A drone's battery slides in over a circuit board and its wiring. Something has to part the two, so that the pack can't snag or chafe a lead.

Heights are from the ground on which the craft stands, y runs astern:
- Two rails, each 1.2 mm thick, run along x = ±14.8. From y = -16.3 to 44.4 they end at z = 13.1, with nothing higher inside x = ±15.6. Astern of that they rise to 13.65.
- Four screw bosses between the rails also end at 13.1.
- The battery comes in from astern, its underside at z = 13.7.
- The tallest component beneath reaches z = 12.5.
- It must insulate, and it goes in after the wiring is plugged in.
- 100,000 a year.

Between the rails at 13.1 and the battery at 13.7 there is 0.6 mm. A moulded plate that thin and 60 mm long would be hard to fill and keep flat. Film is flat already, so this is polycarbonate sheet, 0.5 mm thick, cut by a steel-rule die. It insulates and resists chafing.

Its top comes to 13.6, just under the rails' rear ends at 13.65, so the battery doesn't catch the sheet's edge as it comes in. At 30.8 x 60.45 mm it stays 0.2 mm inside the free width on each side. The corners have a 1 mm radius, which a bent steel rule can cut.

It is stuck to the rails with a thin liquid glue. The glue's film must stay under 0.05 mm, to keep the sheet below the rails' rear ends; tape 0.1 mm thick would already lift it to the battery at 13.7. Screws would need heads, and there is no height for them.

The model, in build123d:

```python
"""Bay floor. It is stuck on the rails, over the video board and its leads. Its underside is z = 0."""

import math
from build123d import *

THIN = 1.0
RIB = 1.2
PACK_FRONT = -15
PLUG_Y = PACK_FRONT - 0.2
BAY_FRONT = PLUG_Y - THIN - 0.05
RAIL_X = 14.8
FLOOR_X = RAIL_X + RIB / 2
FLOOR_BACK = 44.2
FLOOR_T = 0.5
FLOOR_PLAN = [(x, y, 1) for x, y in ((-FLOOR_X, BAY_FRONT), (FLOOR_X, BAY_FRONT), (FLOOR_X, FLOOR_BACK), (-FLOOR_X, FLOOR_BACK))]


def inward(before, here, after):
    """The mitred unit step to the left of a path."""
    a, b = ((Vector(*q[:2]) - Vector(*p[:2])).normalized() for p, q in ((before, here), (here, after)))
    return Vector(-a.Y - b.Y, a.X + b.X) / (1 + a.dot(b))


def polygon(points, z=0, inset=0, plane=Plane.XY):
    """A closed wire through points (x, y) or (x, y, corner radius), drawn in by inset."""
    if sum(p[0] * q[1] - q[0] * p[1] for p, q in zip(points, [*points[1:], points[0]])) < 0:
        points = points[::-1]
    trios = list(zip([points[-1], *points], points, [*points[1:], points[0]]))
    corners = [Vector(p[0], p[1], z) + inward(o, p, q) * inset for o, p, q in trios]
    edges, ends = [], []
    for k, p in enumerate(points):
        c = corners[k]
        a, b = (corners[k - 1] - c).normalized(), (corners[(k + 1) % len(points)] - c).normalized()
        if len(p) > 2 and p[2]:
            r, half = max(p[2] - math.copysign(1, b.cross(a).Z) * inset, 0.2), math.radians(a.get_angle(b)) / 2
            ends.append((c + a * r / math.tan(half), c + b * r / math.tan(half)))
            edges.append([Edge.make_three_point_arc(ends[-1][0], c + (a + b).normalized() * (r / math.sin(half) - r), ends[-1][1])])
        else:
            ends.append((c, c))
            edges.append([])
    return plane * Wire([e for k in range(len(points)) for e in (*edges[k], Edge.make_line(ends[k][1], ends[(k + 1) % len(points)][0]))])


with BuildPart() as floor:
    with BuildSketch():
        add(Face(polygon(FLOOR_PLAN)))
    extrude(amount=FLOOR_T, dir=(0, 0, 1))

result = floor.part
```
